We need the upright at the front end of each side frame of a puffing cannon. The frame, whose rails are 50 mm square tube, slides on a skid when the gun fires.

Heights are from the floor:
- The bottom rail, 270 to 320, butts against the post's rear face.
- A guide rod, 42.4 mm across at its root, is welded to the front face with its axis at 275. Its root stands 50 mm ahead of the rail's end.
- A sloping rail rests on top. Its underside is at 559 over the post's centre and falls 10° to the front.
- A cross tube, 50 mm square, meets the inner side at 295.
- The skid's top is at 210, and the post must slide clear of it.

When the frame runs home after a shot, the rod stops it with up to 53 J. Covered, damp sites; two posts a machine, 200 a year.

Box tube suits a post that is welded on three sides: it gives flat faces for rail, rod and cross tube. I take 50 x 50 x 3 in S235, which fills the 50 mm between rail and rod and matches the rail's width.

The foot is cut square at 220 mm, 10 mm above the skid. Stopping at the rail's underside, 270, would leave the lower part of the rod's root hanging in air. At 220 there are 34 mm of post below it, enough for a weld all round.

The rod's axis is only 20 mm below the rail's, so the blow runs almost straight into the rail and hardly bends the post.

The top is mitred 10° to lie against the sloping rail, which makes the post 339 mm long on its centre line. Two saw cuts finish it, with no holes. It is painted with the welded frame.

CAD program (OpenSCAD, mm):

```openscad
// End post, upright: z = 0 is its foot, 220 mm above the floor, and +x points to the front.

$fn = 96;

TUBE = 50;
TUBE_WALL = 3;
TUBE_R = 5;
FRAME_L = 1440;
SLOPE = 10;
POST_Z = 220;
MID_Z = 700;
MAIN_X = 735;
END_X = FRAME_L - TUBE / 2;
SLOPE_X = MAIN_X + TUBE / 2;

// The sloping rail's top (1), middle (0) or underside (-1).
function slope_z(x, face) =
    MID_Z - (x - SLOPE_X) * tan(SLOPE) + face * TUBE / 2 / cos(SLOPE);

length = slope_z(END_X, -1) - POST_Z;
start = 0;
end = -SLOPE;
w = TUBE;
h = TUBE;
wall = TUBE_WALL;

module rounded_rect(x, y, r) {
    offset(r = r)
        square([x - 2 * r, y - 2 * r], center = true);
}

module tube() {
    translate([0, 0, -w])
        linear_extrude(height = length + 2 * w)
            difference() {
                rounded_rect(w, h, TUBE_R);
                rounded_rect(w - 2 * wall, h - 2 * wall, TUBE_R - wall);
            }
}

// side view of the post between its two mitres
module mitres() {
    rotate([90, 0, 0])
        linear_extrude(height = 2 * h, center = true)
            polygon([
                [-w, -w * tan(start)],
                [w, w * tan(start)],
                [w, length + w * tan(end)],
                [-w, length - w * tan(end)]
            ]);
}

intersection() {
    tube();
    mitres();
}
```
